One frame carries everything in the flooded stern of an underwater vehicle, in sea water, and takes 300 N aft from the tail, 20 mm below the axis, and 47 N fore or aft from each side pod, 172 mm out from the axis; 12 a year. In its horizontal mid-plane, measured aft from the hull cap's face and sideways from the axis, it meets a slot in the cap (76 x 10.2, 2 deep), angle brackets above and below with M5 bolts at (16, ±9), an M4 anode at (42, 0), plug holders with M4 at (57, ±56) and (57, ±68), and pod screws M5 entering sideways at (57, ±92) and (167, ±92). A vertical tunnel 98 mm across stands at (127, 0), with four M4 at radius 56 on the diagonals and a 5 mm lead that points 60° from forward toward port as the tunnel is lowered in; a transom at 207 takes M5 screws from aft at ±28 and ±46.

All these neighbours meet in one plane, so a flat plate serves. It is milled from 10 mm 6061-T6 and anodised, save for a 22 mm spot on the underside round (42, 0), masked so that the anode sits on bare metal; 10 mm leaves 2.5 mm each side of the M5 threads in its edges.

- **Front:** a 1.5 mm tongue enters the cap's slot and clocks the plate.
- **Arms:** two on each side, 20 mm wide, reach out to 92 mm for the pod screws. Between them the plate is cut back, to leave room for the pods' plugs and leads.
- **Tunnel hole:** 98.6 mm, with a notch 12 mm wide for the lead.
- **Weakest place:** 9.4 mm of plate beside the notch. Half the tail's pull gives 150 N x 27 mm over 10 x 9.4 mm, about 30 MPa with the direct pull. As the tail pulls 20 mm below the plate, 150 N x 20 mm bends it across its thickness and adds 19 MPa. The port pod adds at most 47 N x 117 mm in the plane, 38 MPa with its direct pull. Together that is under 90 MPa, against a yield near 240 MPa.

Corners have a 6 mm radius, which an ordinary end mill cuts.

The part in CadQuery (millimetres):

```python
"""Stern frame.

x runs aft from the vehicle's bow, with the hull cap's face at x = 1103; y runs to starboard, and z up from the plate's mid-plane.
"""

import math
import cadquery as cq

STERN_SEAM = 1125
TAIL_SEAM = 1310
CAP_WET = 22
STERN_WET = STERN_SEAM - CAP_WET
PLAY = 0.3
TUNNEL_X = 1230
POD_X = 1215
WING_X = 55
HOLDER_SCREWS = [(1160, 56), (1160, 68)]
TUNNEL_D = 98
TUNNEL_TURN = 240  # way of the lead
TUNNEL_SCREW_R = 56
LEAD_NOTCH = (12, 52)  # width of the notch by which a tunnel's lead passes its frame, and distance from the tunnel's axis to the centre of its round end
FRAME_T, FRAME_Y, FRAME_R, TONGUE = 10, 92, 6, 1.5
STERN_FRAME = [(STERN_WET - TONGUE, 32), (1150, 32), (1150, FRAME_Y), (1170, FRAME_Y), (1170, 46), (1208, 64), (1260, 64), (1260, FRAME_Y), (1280, FRAME_Y), (1280, 58), (TAIL_SEAM, 58)]
EDGE_THREAD = 15
BRACKET_FRAME_HOLES = [(16, -9), (16, 9)]
FRAME_ANODE = (1145, 0)
TRANSOM_SCREW_Y = 46
TAIL_SCREW_Y = 28
PITCH = {3: 0.5, 4: 0.7, 5: 0.8, 6: 1, 8: 1.25, 10: 1.5, 12: 1.5}
CLEAR = {3: 3.4, 4: 4.5, 5: 5.5, 6: 6.6, 8: 9, 10: 11, 12: 12.5}
AFT = (1, 0, 0)
TOP = (0, 0, 1)


def polar(r, angle):
    return r * math.cos(math.radians(angle)), r * math.sin(math.radians(angle))


def tapped(m, depth, origin, normal):
    """A blind thread, drilled three pitches deeper."""
    face = cq.Plane(origin, TOP, normal)
    thread = cq.Workplane(face).circle(m / 2).extrude(-depth)
    drill = cq.Workplane(face).circle((m - PITCH[m]) / 2).extrude(-(depth + 3 * PITCH[m]))
    return thread.union(drill)


TUNNEL_SCREWS = [polar(TUNNEL_SCREW_R, 45 + 90 * k) for k in range(4)]
LINER_SCREWS = [(TUNNEL_X + dx, y) for dx, y in TUNNEL_SCREWS]
BRACKET_BOLTS = [(STERN_WET + x, y) for x, y in BRACKET_FRAME_HOLES]
STERN_TAPPED = {4: LINER_SCREWS + [FRAME_ANODE] + [(x, s * y) for x, y in HOLDER_SCREWS for s in (-1, 1)]}
STERN_CLEAR = {5: BRACKET_BOLTS}
STERN_EDGE_HOLES = ([((POD_X + x, s * FRAME_Y, 0), (0, s, 0)) for x in (-WING_X, WING_X) for s in (-1, 1)]
                    + [((TAIL_SEAM, s * y, 0), AFT) for y in (TRANSOM_SCREW_Y, TAIL_SCREW_Y) for s in (-1, 1)])

notch_x, notch_y = polar(LEAD_NOTCH[1] / 2, TUNNEL_TURN)

plate = (
    cq.Workplane("XY")
    .polyline([(x, -y) for x, y in STERN_FRAME] + STERN_FRAME[::-1])
    .close()
    .extrude(FRAME_T / 2, both=True)
    .edges("|Z")
    .fillet(FRAME_R)
    .faces(">Z")
    .workplane(origin=(0, 0, 0))
    .pushPoints([(TUNNEL_X, 0)])
    .hole(TUNNEL_D + 2 * PLAY)
    .pushPoints([(TUNNEL_X + notch_x, notch_y)])
    .slot2D(LEAD_NOTCH[1] + LEAD_NOTCH[0], LEAD_NOTCH[0], TUNNEL_TURN)
    .cutThruAll()
)

for m, places in STERN_TAPPED.items():
    plate = plate.pushPoints(places).hole(m)
for m, places in STERN_CLEAR.items():
    plate = plate.pushPoints(places).hole(CLEAR[m])
for origin, normal in STERN_EDGE_HOLES:
    plate = plate.cut(tapped(5, EDGE_THREAD, origin, normal))

result = plate
```
